Coils of different phases lie side by side in a 200 V motor. This part closes one side of one wound coil, and there are 24 a motor, 480,000 a year. It must give 3 mm of creepage to the steel and stay clear of the next coil's sheet.

Take x out from the motor's axis along the tooth, and y across it.

- The coil's bobbin has two 0.9 mm flanges. The inner one has its back at x = 23 and reaches y = 5.8 there; on its other face it reaches y = 6.15, and the coil y = 5.85. The outer one has its back at x = 31.9 and reaches y = 8.05.
- Both flanges run 34 mm each way from mid-stack, with 2.5 mm corner chamfers at one end. At the other end, from 27.1 to 32.5 mm from mid-stack, the bobbin's terminal block stands behind the outer flange out to y = 5.
- The slot's middle plane lies 15° from the tooth.
- The steel stack is 54 mm long. Its shoe touches the inner flange's back out to y = 3.7. From there a thin steel bridge slopes away behind the flange, to x = 21.8 at the slot's middle. The yoke is at x = 32.2.

The hot spot is 126 °C.

Creepage decides the shape. A flat sheet would leave the flange edges open, so the film is folded round both flanges and stuck behind them. At the inner flange the path is 0.3 mm from the coil to the flange's edge, 0.9 mm across the edge, 1.7 mm behind it and 0.2 mm over to the steel bridge: 3.1 mm. That tuck ends at y = 4.1, where the bridge has dropped 0.22 mm and leaves room for the film. The outer tuck is longer and ends at y = 5.3, 0.3 mm clear of the terminal block.

The material is polyester film, 0.125 mm thick, cut flat on a steel-rule die and folded by a hot former on the wound bobbin. The tuck fits the 0.3 mm between outer flange and yoke.

The sheet stays 0.1 mm from the slot's middle plane, so two neighbours are 0.2 mm apart and two films separate the phases. It is 61 mm long: 3.5 mm past the steel at each end, and 1 mm short of the flange chamfers.

CAD program (CadQuery, mm):

```python
"""Slot sheet. X runs out along the tooth from the motor's axis and Y across it; Z = 0 is mid-stack. It is laid flat on the wound coil; its tucks are folded hot round the flanges and stuck."""

import math
import cadquery as cq

SLOTS = 12
SHOE_R = 23
YOKE_R = 32.2
TUCK_ROOM = 0.3
SHEET_T, SHEET_L, SHEET_BEND_R, SHEET_GAP, SHEET_ENDS = 0.125, 61, 0.15, 0.1, (4.1, 5.3)  # gap to the slot's middle; where the tucks end


def polar(radius, angle):
    return (radius * math.cos(math.radians(angle)), radius * math.sin(math.radians(angle)))


SLOT_ANGLE = 180 / SLOTS  # from a tooth to the middle of its slot


def rounded_outline(corners):
    """A closed wire from (x, y, radius) corners."""
    outline = cq.Wire.makePolygon([cq.Vector(x, y, 0) for x, y, _ in corners], close=True)
    for radius in sorted({corner[2] for corner in corners} - {0}):
        spots = [corner[:2] for corner in corners if corner[2] == radius]
        outline = outline.fillet2D(radius, [v for v in outline.Vertices() if any(math.dist((v.X, v.Y), spot) < 1e-4 for spot in spots)])
    return outline


BOBBIN_IN = SHOE_R
BOBBIN_BACK = YOKE_R - TUCK_ROOM


def slot_side(x, gap):
    """The point at x that lies so far from the middle plane of the slot."""
    cos, sin = polar(1, SLOT_ANGLE)
    return (x, (x * sin - gap) / cos)


def slot_sheet_section():
    faces = []
    for lift in (0, SHEET_T):
        near, far, gap, radius = BOBBIN_IN - lift, BOBBIN_BACK + lift, SHEET_GAP + SHEET_T - lift, SHEET_BEND_R + lift
        faces.append([(near, SHEET_ENDS[0], 0), (*slot_side(near, gap), radius), (*slot_side(far, gap), radius), (far, SHEET_ENDS[1], 0)])
    return rounded_outline(faces[0] + faces[1][::-1])


result = cq.Workplane("XY").add(slot_sheet_section()).toPending().extrude(SHEET_L / 2, both=True)
```
